- Anchors the still end of a roller's torsion spring to a fixed rod, and keeps that rod central in the turning roller tube.
- Datum: the axis of a 2.5 × 10 mm spring pin through the rod, positive toward the spring.
- Rod: 6 mm in diameter, ends at −10.
- Roller tube: smooth 35.6 mm bore, turns round this part about 15 times per use. Radial load about 5 N, no grease.
- Spring: 1.6 mm wire, 25 mm mean diameter, end coil at +9. Its inside shrinks to 21.7 mm when wound. It ends in a hook that returns to +2.5.
- Spring torque: up to 0.4 N m, a hook pull of 31 N.
- Guide tube inside the spring: 20 mm outside, 18 mm bore, ends at +14; to be centred with free play along the axis.
- Quantity: 10,000 a year.

One piece has to be both spring anchor and plain bearing. Acetal does both: it slides dry on aluminium and is strong enough for the pin.

The bearing is a rim 35.2 mm in diameter and 8 mm long, 0.4 mm smaller than the tube's bore. A flat 0.5 mm deep on its side takes the mould's gate, so the gate's stub cannot scrape the bore.

The pin crosses a 10.2 mm hub. Spring torque loads it with about 400 / 8.2 = 49 N on each side, which is 10 MPa on 2.5 × 1.9 mm of acetal.

A disc 2.5 mm thick has the eye for the spring's hook. Next to it a 21 mm mandrel, 6 mm long, carries the end coil, so the hook's pull stays within this piece. A finned hub reaches into the guide tube and centres it. The mould opens along the axis; only the cross hole is drilled.

CAD program (CadQuery, mm):

```python
"""Rod support. Pinned on the rod; its rim is the bearing in the roller's bore. A flat at its side keeps the gate's stub off that bore.
z = 0 is the hub's end and +z points toward the spring; the brief's datum, the spring pin's axis, is at z = 8."""

from math import radians, tan
import cadquery as cq

BORE_DRAFT = 0.6
RUN_PLAY = 0.2
SLIP_PLAY = 0.4
ROLLER_D, ROLLER_WALL = 38, 1.2
PLUG_WALL = 2
AXLE_D = 6
HUB_D, HUB_L, SEAT_Z, SEAT_T, FIN, RIM_L, GATE_FLAT = 10.2, 28, 15, 2.5, 1.6, 8, 0.5
CROSS_PIN_D = 2.5
CROSS_PIN_Z = 8
ARBOR_D, ARBOR_WALL, EYE_L, EYE_W = 20, 1, 5, 2.2  # the eyes take the spring's hooks
MANDREL_D, MANDREL_L = 21, 6  # carries the spring's end coils, so that they don't rub on the arbor
WIRE = 1.6
COIL_R = 12.5
TAIL_BEND = 3.2
ROLLER_BORE = ROLLER_D - 2 * ROLLER_WALL


def lean(height):
    return height * tan(radians(BORE_DRAFT))


def cored(d, narrow, wide):
    """A hole of diameter d at z = narrow that opens toward z = wide, as its core pin does."""
    return turned([(0, narrow), (d / 2, narrow), (d / 2 + lean(abs(wide - narrow)), wide), (0, wide)])


def turned(corners):
    """A solid of revolution about z from corners (r, z)."""
    return cq.Workplane("XZ").polyline(corners).close().revolve(360, (0, 0, 0), (0, 1, 0))


def spring_seat(r):
    """Disc of radius r with the eye that a hook of the spring goes through, the mandrel for its end coils, and the finned hub that carries the arbor."""
    disc = cq.Workplane("XY", origin=(0, 0, SEAT_Z - SEAT_T)).circle(r).extrude(SEAT_T)
    eye = (
        cq.Workplane("XY", origin=(WIRE / 2 + 0.4 - TAIL_BEND - EYE_L / 2, -COIL_R, SEAT_Z - SEAT_T))
        .rect(EYE_L, EYE_W)
        .extrude(SEAT_T)
        .edges("|Z")
        .fillet(0.4)
    )
    fin_l = ARBOR_D - 2 * ARBOR_WALL - RUN_PLAY
    hub = (
        cq.Workplane("XY", origin=(0, 0, SEAT_Z))
        .placeSketch(cq.Sketch().circle(HUB_D / 2).rect(fin_l, FIN).rect(FIN, fin_l).clean())
        .extrude(HUB_L - SEAT_Z, taper=BORE_DRAFT)
    )
    outer, inner, top = MANDREL_D / 2, MANDREL_D / 2 - PLUG_WALL, SEAT_Z + MANDREL_L
    mandrel = turned([(inner, SEAT_Z), (outer, SEAT_Z), (outer - lean(MANDREL_L), top), (inner + lean(MANDREL_L), top)])
    return (
        disc.cut(eye)
        .union(mandrel)
        .edges("%CIRCLE")
        .filter(lambda e: abs(e.radius() - outer) < 1e-3 and abs(e.Center().z - SEAT_Z) < 1e-3)
        .fillet(WIRE / 2)
        .union(hub)
    )


r, floor, slope = (ROLLER_BORE - SLIP_PLAY) / 2, SEAT_Z - SEAT_T, lean(RIM_L)

rim = (
    turned([(r - 1, floor), (r, floor), (r - slope, floor + RIM_L), (r - 1.6, floor + RIM_L), (r - 1.6 - slope, SEAT_Z), (r - 1, SEAT_Z)])
    .faces(">Z")
    .edges(cq.selectors.RadiusNthSelector(-1))
    .fillet(0.8)
)
beyond_flat = (
    cq.Workplane(cq.Plane(origin=(r - GATE_FLAT, 0, floor), xDir=(0, 1, 0), normal=(1, 0, lean(1))))
    .rect(2 * ROLLER_D, 2 * ROLLER_D)
    .extrude(ROLLER_D)
)
cross_pin = cq.Workplane("XZ", origin=(0, 0, CROSS_PIN_Z)).circle(CROSS_PIN_D / 2).extrude(HUB_D, both=True)

result = (
    spring_seat(r - 0.5)
    .union(rim)
    .cut(beyond_flat)
    .union(cored(HUB_D, 0, floor))
    .cut(cored(AXLE_D + RUN_PLAY, 0, HUB_L))
    .cut(cross_pin)
)
```
